A six-legged motion platform stands on three floor corners, each with two legs on a welded pedestal. This plate lies under one corner. Positions are (outward from the machine's centre, across), in mm.
- Pedestal sole, from 613 to 865 outward, 262 wide: M8 at (790, ±118), (719, ±118), (633, ±68), (633, 0); 8 mm dowels, held here, at (715, ±70).
- M12 floor anchors pass the sole at (848, 0) and (848, ±80). One more is needed further in, between the legs.
- Tie beams: M8 at (652.9, ±166.9), (678.9, ±151.9).
- Socket bracket, 515 to 545 outward, 144 wide: M5 at (535, ±38).
- Cable clips: M5 at (566, ±111), (566, ±153).
- Earth: M5 at (556, ±36), on bare metal 14 across.
- The underside lies on concrete.
- Each leg pushes or pulls with 13 kN, about 50° to the floor.
- 120 a year.

Nothing can be reached from below once the plate is on concrete, so every screw needs its thread in the plate itself. That sets the thickness: in 10 mm of S235 the M8 screws hold by about 8 mm of thread, a full diameter, and stay clear of the concrete. The outline is laser-cut, and the holes are drilled and tapped in a jig.

The outline follows what stands on it. A tab carries the three outer anchors. Wings reach 180 mm to each side, 13 mm past the furthest beam screw. The inner edge starts at 515 mm, under the socket bracket. I put the fourth anchor at (592, 0), clear of the sole and open to a hammer drill. Anchor holes are 14 mm, which forgives drilling in concrete.

The dowel holes are reamed 0.02 mm under size so that the pins stay here. Two spot faces, 0.5 mm deep, give the earth screws bare steel. The powder coat is masked under the sole, because paint in a clamped joint creeps and the screws go slack.

The model, in build123d:

```python
"""Floor plate."""

import math
from build123d import *

PLATE_DOWEL_D = 8
DOWEL_TIGHT = 0.02  # the hole that keeps a pin is reamed this much under size
FLOOR_T = 10
TAB_R, TAB_T = 865, 101
STEP_R, STEP_T = 800, 131
WING_OUT, WING_IN, WING_T = 764, 556, 180
FLOOR_HALF = [(TAB_R, TAB_T), (STEP_R, TAB_T), (STEP_R, STEP_T), (WING_OUT, STEP_T), (WING_OUT, WING_T), (WING_IN, WING_T), (WING_IN, 82), (515, 72)]
PLATE_CORNER_R = 3
ANCHOR_D, TAB_ANCHORS = 14, [(848, 80), (848, 0)]  # M12 floor anchors
INNER_ANCHOR = (592, 0)  # between the two legs, where a hammer drill gets at it
SOLE_BOLTS = [(790, 118), (719, 118), (633, 68), (633, 0)]
SOLE_DOWELS = [(715, 70)]  # under the pedestal
BEAM_AT = 471
BEAM_BOLTS = (482, 512)
PANEL_R = 515
PANEL_SCREW = (20, 38)
EARTH_AT = (556, 36)
BARE_D = 14
BARE_DEPTH = 0.5
FLOOR_CLIP_R = 566
MOTOR_CLIP_T = 153
TRUNK_CLIP_T = 111


def turned(x, y, angle):
    c, s = math.cos(math.radians(angle)), math.sin(math.radians(angle))
    return x * c - y * s, x * s + y * c


def both_sides(points):
    """Points and their mirror images across the corner's centre line, in order round the outline."""
    return [*points, *((x, -y) for x, y in reversed(points) if y)]


FLOOR_BEAM_BOLTS = [turned(BEAM_AT, -x, 60) for x in BEAM_BOLTS]
PANEL_SCREWS = both_sides([PANEL_SCREW])
FLOOR_M5 = [*both_sides([EARTH_AT, (FLOOR_CLIP_R, MOTOR_CLIP_T), (FLOOR_CLIP_R, TRUNK_CLIP_T)]), *((PANEL_R + r, t) for r, t in PANEL_SCREWS)]

with BuildPart() as plate:
    with BuildSketch() as outline:
        Polygon(*both_sides(FLOOR_HALF), align=None)
        fillet(outline.vertices(), PLATE_CORNER_R)
    extrude(amount=FLOOR_T)
    with Locations(*both_sides([*TAB_ANCHORS, INNER_ANCHOR])):
        Hole(ANCHOR_D / 2)
    with Locations(*both_sides(FLOOR_BEAM_BOLTS + SOLE_BOLTS)):  # M8
        Hole(8 / 2)
    with Locations(*both_sides(SOLE_DOWELS)):
        Hole((PLATE_DOWEL_D - DOWEL_TIGHT) / 2)
    with Locations(*FLOOR_M5):
        Hole(5 / 2)
    with Locations((0, 0, FLOOR_T)), Locations(*both_sides([EARTH_AT])):
        Hole(BARE_D / 2, BARE_DEPTH)

result = plate.part
```
